- Carries a label reader and a camera ahead of a drone's frame, on four rubber mounts. Datum: the drone's centre, x right, y forward.
- Mounts at (±20, 86) and (±42, 140): necks 8 mm across, made for a plate 2 mm thick.
- Reader: 56 x 54 mm, centred at (-8, 175), held by two hook-and-loop straps, 20 x 1.2 mm. One runs across at y = 162, the other lengthwise at x = 4.
- Camera bracket: M3 screws at (54, 165) and (70, 165).
- Keep clear of frame posts 5.5 mm across at (±50, 112), and of a socket 10 x 5 mm at (40, 104) that, with its plug, stands taller than the gap under the plate.
- Loads: 0.22 kg in all at 2.5 g, and a 30 N push backward on the lens, 17 mm above the plate's mid-plane.
- 1,000 a year; the plate should be light and must not short a dropped lead.

The plate is flat, full of holes and must insulate, so I have it drilled and routed from 2 mm FR4 by a board house. That needs no tooling, and the mounts' necks fit 2 mm.

The front is a broad panel under reader and camera. Behind it the outline narrows to a fork with two tails, 18 mm wide, each ending round a rear mount. This shape passes between the frame posts and leaves the tall socket free beside the right tail.

Reader and camera overhang the front mounts, so the tails hold the plate level. Two tails of 18 x 2 mm have a section modulus of 24 mm³. The push on the lens makes 30 N x 17 mm = 510 N mm, at most 21 MPa in the tails.

Four strap slots, 3 x 22 mm, hug the reader's sides, so the straps pull straight down. The mount holes are 8 mm and the bracket's 3.2 mm. Five narrow slots run across the front.

The part in FreeCAD (millimetres):

```python
"""Nose plate."""

import math

import FreeCAD as App
import Part
from FreeCAD import Vector

STRAP_T = 1.2
STRAP_SLOT = (3, 22)
M3_CLEAR = 3.2
DAMPER_NECK_D = 8
DAMPERS = [(20, 86), (42, 140)]
NOSE_T = 2
NOSE_FORK = [(29, 122, 6), (29, 77, 8), (11, 77, 8), (11, 102, 8)]  # its tails carry the rear dampers
NOSE_EDGE = [(50, 127, 8), (78, 146, 6), (78, 174, 6), (40, 178, 8), (27, 204, 10), (6, 220, 12), (-34, 220, 12),
             (-54, 203, 10), (-48, 160, 30), (-54, 129, 7)]
NOSE_SLOT_YS, NOSE_SLOT_W = (182, 192, 202), 4.5
NOSE_SLOT_SPANS = ((-43, -15), (17, 27))
READER_CASE = (56, 54, 24)
READER_AT = (-8, 175)
READER_STRAP_Y, READER_BAND_X = 162, 4
CAMERA_X = 62
CAMERA_Y = 152
CAMERA_FOOT_HOLES = [(-8, 13), (8, 13)]


def both_sides(points):
    return [(s * x, y) for x, y in points for s in (1, -1)]


def rounded_outline(corners):
    """A face through corners (x, y, radius)."""
    points = [Vector(x, y, 0) for x, y, _ in corners]
    arcs = []
    for i, (x, y, radius) in enumerate(corners):
        corner = points[i]
        back = (points[i - 1] - corner).normalize()
        ahead = (points[(i + 1) % len(points)] - corner).normalize()
        inward = (back + ahead).normalize()
        half_angle = back.getAngle(ahead) / 2
        reach = radius / math.tan(half_angle)
        arcs.append((corner + back * reach,
                     corner + inward * (radius / math.sin(half_angle) - radius),
                     corner + ahead * reach))
    edges = []
    for i, (start, middle, end) in enumerate(arcs):
        edges.append(Part.Arc(start, middle, end).toShape())
        edges.append(Part.makeLine(end, arcs[(i + 1) % len(arcs)][0]))
    return Part.Face(Part.Wire(edges))


def mirrored(half):
    return half + [(-x, y, r) for x, y, r in reversed(half)]


def reader_strap_slots():
    return [(READER_AT[0] + s * (READER_CASE[0] + STRAP_T) / 2, READER_STRAP_Y) for s in (1, -1)]


def rounded_rectangle(x, y, width, height, radius):
    """A face centred on (x, y)."""
    return rounded_outline([(x + sx * width / 2, y + sy * height / 2, radius)
                            for sx, sy in ((-1, -1), (1, -1), (1, 1), (-1, 1))])


def slot(left, right, y, width):
    """A round-ended face from left to right."""
    r = width / 2
    a, b = Vector(left + r, y - r, 0), Vector(right - r, y - r, 0)
    c, d = Vector(right - r, y + r, 0), Vector(left + r, y + r, 0)
    return Part.Face(Part.Wire([
        Part.makeLine(a, b),
        Part.Arc(b, Vector(right, y, 0), c).toShape(),
        Part.makeLine(c, d),
        Part.Arc(d, Vector(left, y, 0), a).toShape(),
    ]))


up = Vector(0, 0, NOSE_T)
plate = rounded_outline(NOSE_EDGE + mirrored(NOSE_FORK)[::-1]).extrude(up)

cuts = [Part.makeCylinder(DAMPER_NECK_D / 2, NOSE_T, Vector(x, y, 0)) for x, y in both_sides(DAMPERS)]
for x, y in CAMERA_FOOT_HOLES:
    cuts.append(Part.makeCylinder(M3_CLEAR / 2, NOSE_T, Vector(CAMERA_X + x, CAMERA_Y + y, 0)))
for left, right in NOSE_SLOT_SPANS:
    for y in NOSE_SLOT_YS:
        if right < 0 or y < NOSE_SLOT_YS[-1]:
            cuts.append(slot(left, right, y, NOSE_SLOT_W).extrude(up))
for x, y in reader_strap_slots():
    cuts.append(rounded_rectangle(x, y, STRAP_SLOT[0], STRAP_SLOT[1], 1.3).extrude(up))
for s in (-1, 1):
    y = READER_AT[1] + s * (READER_CASE[1] + STRAP_T) / 2
    cuts.append(rounded_rectangle(READER_BAND_X, y, STRAP_SLOT[1], STRAP_SLOT[0], 1.3).extrude(up))

result = plate.cut(cuts)
Part.show(result)
```
